A hopping robot's square body needs a lid over its electronics, with batteries standing round the rim. Two are made a year. Sizes in mm from the middle of the lid's underside, x right, y back.
- Posts below: M3 threads at (±72, ±72), M4 at (±60, 0).
- Carrying handle on top, held by the M4 screws: 4 mm pins, 2 long, at (±60, ±14).
- Battery straps, 14 wide and 0.8 thick, pass 78 out: at ±26 on front and sides, 0 at the back.
- Battery leads rise 89.5 out, within 14 of the middle of front and sides, and near (32, 89.5).
- Three snap-in switches at (0, -57) and, turned 90°, (±59, 48): cut-out 19.2 × 13, panel 2.5 thick, terminals 17.1 below the panel's top.
- A circuit board lies 11.8 below the underside at the front.
- A harness with 16 × 8 plugs is drawn up through the middle.

The lid is a 2.5 mm plate, 190 mm square, sintered in PA12 so that raised switch seats cost no extra parts.

The switches decide its shape. Set in the flat plate, the front one's terminals would hang 14.6 mm below it and strike the board 11.8 mm down. It therefore sits on a hollow block 7 mm high, which leaves 4.2 mm over the board, and the other two get the same block. The block's top is 2.5 mm thick, as the snap barbs need.

An opening of 92 × 100 mm lets the harness through, and notches 30 mm wide clear the battery leads. Edges that leads pass are rounded by 0.8 mm.

Printed pieces vary over long distances. The M3 holes are therefore 3.6 mm, and only the handle's left pins have round holes. The right pins stand in slots 1.2 mm longer than they are wide, so the 120 mm between them need not match exactly. A ring at the opening's rear edge and two 30 mm holes in front complete the plate.

The rear strap's slot is cut again after the ring is added. The ring's 36 mm disc reaches 78 mm back and would otherwise fill part of the slot, which begins at 76.5 mm, so that 1 mm would be left at its middle instead of 2.5. That is only 0.2 mm more than the strap's thickness, and a sintered slot can vary by more. The second cut gives the slot its full 16 × 2.5 mm, and 7.5 mm of plate remains between it and the ring's hole.

The part in CadQuery (millimetres):

```python
"""Lid."""

import math
import cadquery as cq

M4_CLEAR = 4.5
M3_COARSE = 3.6  # ISO 273, for screws far apart in printed pieces
PACK_L = 75
PACK_GAP = 11
PACK_LEAD_X = 34
TRAY_CORNER = 9
WALL_IN = 79
CORNER_POSTS = [(x, y) for x in (-72, 72) for y in (-72, 72)]
STRAP_SLOT = (16, 2.5)
STRAP_AT = 26
LID_HALF, LID_T, LID_EDGE = 95, 2.5, 0.8
LID_OPENING, LID_OPENING_Y, LID_OPENING_R = (92, 100), 12, 22
LID_HOLES, LID_HOLE_D = [(-47, -53), (47, -53)], 30
LID_RING_AT, LID_RING_D, LID_RING_HOLE = (0, 60), 36, 18
LID_NOTCH = (30, 12)
SWITCH_CUT, SWITCH_BLOCK, SWITCH_BLOCK_WALL = (19.2, 13), (24, 18, 7), 1.5
SWITCHES = [(0, -57, 0), (-59, 48, 90), (59, 48, 90)]  # logic, stop, servos: x, y, turn
HANDLE_SCREWS = [(-60, 0), (60, 0)]
HANDLE_PINS, HANDLE_PIN_D = [(x, y) for x, _ in HANDLE_SCREWS for y in (-14, 14)], 4
HANDLE_PIN_PLAY, HANDLE_SLOT = 0.4, 1.2  # the left pins locate the handle; the right ones stand in slots along it
PACK_AT = (PACK_L + PACK_GAP) / 2
PACKS = [(side, at, turn) for side in (0, 90, 270) for at, turn in ((-PACK_AT, 0), (PACK_AT, 180))] + [(180, 0, 180)]
STRAPS = [(side, math.copysign(STRAP_AT, at) if at else 0) for side, at, _ in PACKS]


def on_side(side, along, out, z=0):
    """A place on one side of the torso."""
    return cq.Location((0, 0, 0), (0, 0, 1), side) * cq.Location((along, -out, z))


# plate with its opening
opening = (
    cq.Workplane("XY", origin=(0, LID_OPENING_Y, 0))
    .rect(*LID_OPENING)
    .extrude(LID_T)
    .edges("|Z")
    .fillet(LID_OPENING_R)
)
lid = (
    cq.Workplane("XY")
    .rect(2 * LID_HALF, 2 * LID_HALF)
    .extrude(LID_T)
    .edges("|Z")
    .chamfer(TRAY_CORNER)
    .edges("|Z")
    .fillet(6)
    .cut(opening)
)

# ring, blended into the opening's rear edge
ring = (
    cq.Workplane(cq.Plane(origin=(*LID_RING_AT, 0), xDir=(0, 1, 0), normal=(0, 0, 1)))
    .circle(LID_RING_D / 2)
    .extrude(LID_T)
)
opening_rear = LID_OPENING_Y + LID_OPENING[1] / 2
ring_corners = cq.selectors.BoxSelector(
    (-LID_RING_D / 2 - 0.5, opening_rear - 0.5, -1),
    (LID_RING_D / 2 + 0.5, opening_rear + 0.5, LID_T + 1),
)
lid = lid.union(ring).edges("|Z").edges(ring_corners).fillet(3)

# the packs' leads rise here
notch = (
    cq.Workplane("XY")
    .rect(LID_NOTCH[0], 2 * LID_NOTCH[1])
    .extrude(LID_T)
    .edges("|Z")
    .fillet(4)
    .val()
)
for place in [on_side(side, 0, LID_HALF) for side in (0, 90, 270)] + [on_side(180, -PACK_LEAD_X, LID_HALF)]:
    lid = lid.cut(cq.Workplane(obj=notch.moved(place)))

for places, d in ((LID_HOLES, LID_HOLE_D), ([LID_RING_AT], LID_RING_HOLE)):
    lid = lid.cut(cq.Workplane("XY").pushPoints(places).circle(d / 2).extrude(LID_T))

lid = lid.faces("|Z").edges().fillet(LID_EDGE)  # every edge that a lead passes

# the straps' slots
strap_slot = cq.Workplane("XY").rect(*STRAP_SLOT).extrude(LID_T).val()
for side, at in STRAPS:
    place = on_side(side, at, WALL_IN - STRAP_SLOT[1] / 2)
    lid = lid.cut(cq.Workplane(obj=strap_slot.moved(place)))

# a hollow block for each switch
length, width, rise = SWITCH_BLOCK
on_base = (True, True, False)
block = cq.Workplane("XY").box(length, width, LID_T + rise, centered=on_base).val()
hollow = (
    cq.Workplane("XY")
    .box(length - 2 * SWITCH_BLOCK_WALL, width - 2 * SWITCH_BLOCK_WALL, rise, centered=on_base)
    .union(cq.Workplane("XY").box(*SWITCH_CUT, LID_T + rise, centered=on_base))
    .val()
)
for x, y, turn in SWITCHES:
    place = cq.Location((x, y, 0), (0, 0, 1), turn)
    lid = lid.union(cq.Workplane(obj=block.moved(place))).cut(cq.Workplane(obj=hollow.moved(place)))

pin_hole = HANDLE_PIN_D + HANDLE_PIN_PLAY
for places, d in ((CORNER_POSTS, M3_COARSE), (HANDLE_SCREWS, M4_CLEAR), (HANDLE_PINS[:2], pin_hole)):
    lid = lid.cut(cq.Workplane("XY").pushPoints(places).circle(d / 2).extrude(LID_T))
lid = lid.cut(
    cq.Workplane("XY")
    .pushPoints(HANDLE_PINS[2:])
    .slot2D(HANDLE_SLOT + pin_hole, pin_hole)
    .extrude(LID_T)
)

result = lid
```
